Behind the mouth of a ball-shaped robot head we want an even glow. Please design the window; 20 heads a year. Measure from the middle of the head.

- Face and chin are shells with an inner radius of 117.5 mm; the window lies against them from inside. The face's opening starts 9 mm below the middle and runs back at the sides to 26 mm ahead of it. There its edge slopes from 62 mm ahead and 56 mm below to 26 mm ahead and 77 mm below. The chin covers everything from about 70 mm below the middle at the front, dipping to 96 mm at the sides.
- A light board, 96 × 30 mm, stands 72 mm ahead and 32 mm below.
- Flat ear walls limit the width to 102 mm each side.
- The window goes in from behind, past two 9 mm bosses at 92 mm to each side and 67 mm below.
- The neck post needs a way through at the bottom, 31 mm wide, reaching 60 mm ahead.

Fingers will press on it with up to 20 N.

The window has to glow evenly and lie against a ball, so I form frosted acrylic in a hollow mould and trim it. The frosting spreads the light of the separate lamps, and the board stands far enough back for their spots to merge in front of it. With lamps that only face forward, the ends of the mouth miss the even glow: they run back to 26 mm ahead, behind the board's face at 72 mm, and get only stray light. I therefore ask the board's designer for two more lamps at each end: one that faces sideways, and one on the back, in the lower corner, that faces backward. The sideways lamp alone is too little: the window beside it is 35 mm off, the mouth's tip 73 mm and 62° aside, which leaves the tip (35 / 73)² × cos 62° = 0.11 of the light. The backward lamp has the tip 67 mm off and 49° aside, and the opening's edge at 62 mm ahead 38 mm off and 78° aside; (38 / 67)² × cos 49° / cos 78° = 1.0, so both get the same. The glow still needs a trial in one head, which also sets the brightness of each lamp, before the rest are made.

The outer radius is 117.4 mm, set by the mould, which leaves 0.1 mm for glue, and the wall is 2 mm thick. A dome this deep has about 1.4 times the area of the flat sheet, so the sheet starts at 3 mm and ends at about 2.1 mm on average. A shape curved both ways is stiff, and a finger's press pushes it off the shell only through a long bonded edge.

The top edge is 4 mm below the middle, a 5 mm lap behind the face. The rear edge is 20 mm ahead, a 6 mm lap. At the sides it is cut straight at 101 mm, clear of the ear walls. These straight edges are quick to saw.

Three notches follow on the router. Two, 12 mm across and centred 1 mm farther out than the boss's axis, let the panel pass the bosses on its way in. They clear the boss by 0.5 mm and end about 0.6 mm behind the sloping edge of the face's opening. Notches of the same depth but 24 mm across would cut about 0.6 mm past that edge, and each would leave an open slit about 11 mm long. The third, 40 mm wide with its edge 95 mm below the middle, frees the neck post when the head nods.

CAD program (CadQuery, mm):

```python
"""Mouth panel. A frosted piece of a ball, bonded behind face and chin."""

import math

import cadquery as cq


def grid(x, y, at=(0, 0)):
    """The corners of an x by y rectangle about a point."""
    return [(at[0] + i * x / 2, at[1] + j * y / 2) for i in (-1, 1) for j in (-1, 1)]


THIN = 2.5
BOND = 0.1
HEAD_R = 120
HEAD_TIES = grid(184, 134)
HEAD_TIE_D = 9
MOUTH = [(-130, -9), (-84, -9), (-62, -56), (-26, -77), (-26, -130), (-130, -130)]  # y, z of the face's lower opening
MOUTH_HALF, MOUTH_BACK, MOUTH_T = 101, -20, 2
FAR = 600


def mouth_notch():
    return cq.Workplane("XZ").center(0, -117.5).rect(40, 45).extrude(FAR).edges("|Y").fillet(8)


def boss_notches():
    """They let the mouth panel past the face's lower bosses, and stay hidden behind the edge of its opening"""
    points = [(x + x / math.hypot(x, z), z + z / math.hypot(x, z)) for x, z in HEAD_TIES if z < 0]
    return cq.Workplane("XZ").pushPoints(points).circle((HEAD_TIE_D + 3) / 2).extrude(FAR)


r = HEAD_R - THIN - BOND

limits = cq.Workplane("XY", origin=(-MOUTH_HALF, MOUTH_BACK - FAR, MOUTH[0][1] + 5 - FAR)).box(
    2 * MOUTH_HALF, FAR, FAR, centered=False
)

result = (
    cq.Workplane("XY")
    .sphere(r)
    .intersect(limits)
    .cut(cq.Workplane("XY").sphere(r - MOUTH_T))
    .cut(mouth_notch())
    .cut(boss_notches())
)
```
